Needed: a support that holds a hydraulic valve block beside a drilling mast, close to the pipe clamps it feeds.

Datum: the mast's right side face for x, outward, and the mast's top face for z, downward.
- The side face is flat steel, 250 mm deep with 20 mm corner radii, and can be welded to.
- The block fills x 148 to 272 and z 30 to 185, and is 60 mm thick along the mast.
- Its back has two tapped M10 holes, at x 175 and 245, z 60.
- Ports, hoses and leads take up every face but its back.
- The block weighs 8 kg. With hoses and shocks allow 600 N along the mast, which may stand upright.
- Water and grit. 25 a year.

The block's tapped holes are in its back, so the support is a flat plate behind it, standing square to the mast. I laser cut it from 10 mm S355 and weld one edge to the mast's side.

With the mast upright, the 600 N acts square to the plate at 210 mm from the weld, a moment of 126 Nm. The root is 130 mm deep and lies between z 40 and 170, clear of the corner radii. That gives 126,000 / (130 x 10² / 6) = 58 MPa.

Further out the plate deepens to match the block, and ends 3 mm past its outer side. Nearly the whole back is then supported, although only two bolts hold it. Their holes are 11 mm for M10. The outer corners are rounded to 10 mm, because hoses move past them.

CAD program (build123d, mm):

```python
"""Clamp valve arm, drawn about the drill axis, with x outward and y up.

The mast's side face is x = 100 and its top face y = -370, so the brief's z is -370 - y here. The block lies on the face z = 10.
"""

import math
from build123d import *

def box_section(w, h, wall):
    return {"type": "box", "w": w, "h": h, "wall": wall, "r": 2 * wall}  # EN 10219


AFT = Vector(0, 1, 0)
CLEAR = {3: 3.4, 4: 4.5, 5: 5.5, 6: 6.6, 8: 9, 10: 11, 12: 13.5, 16: 17.5, 20: 22, 24: 26}  # ISO 273
MAST_BOX = box_section(200, 250, 10)
MAST_X = MAST_BOX["w"] / 2
BLOCK_AT = Vector(310, 300, -470)
BLOCK_TAPS = [(10, 25, AFT, [(x, 0, 40) for x in (-35, 35)])]
BLOCK_ARM = [(MAST_X, -540), (MAST_X, -410), (375, -400, 10), (375, -555, 10), (240, -555)]
COVER_T = 10


def outline(points):
    """A flat face through corners (x, y), or (x, y, radius) where the corner is rounded."""
    spots, ends, edges = [Vector(*p[:2]) for p in points], [], []
    for k, point in enumerate(points):
        here = spots[k]
        back, on = (spots[k - 1] - here).normalized(), (spots[(k + 1) % len(spots)] - here).normalized()
        if len(point) > 2:
            half = math.radians(back.get_angle(on)) / 2
            run, rise = point[2] / math.tan(half), point[2] / math.sin(half) - point[2]
            ends.append((here + back * run, here + on * run))
            edges.append(Edge.make_three_point_arc(ends[-1][0], here + (back + on).normalized() * rise, ends[-1][1]))
        else:
            ends.append((here, here))
    edges += [Edge.make_line(a[1], b[0]) for a, b in zip(ends, ends[1:] + ends[:1]) if (a[1] - b[0]).length > 1e-6]
    face = Face(Wire(edges))
    return face if face.normal_at().Z > 0 else -face


def holes(d, *spots):
    """Holes along z through the piece in hand."""
    with Locations(*spots):
        Hole(d / 2)


with BuildPart() as arm:
    extrude(outline(BLOCK_ARM), COVER_T)
    holes(CLEAR[10], *[(BLOCK_AT.X + x, BLOCK_AT.Z + z) for x, _, z in BLOCK_TAPS[0][3]])

result = arm.part
```
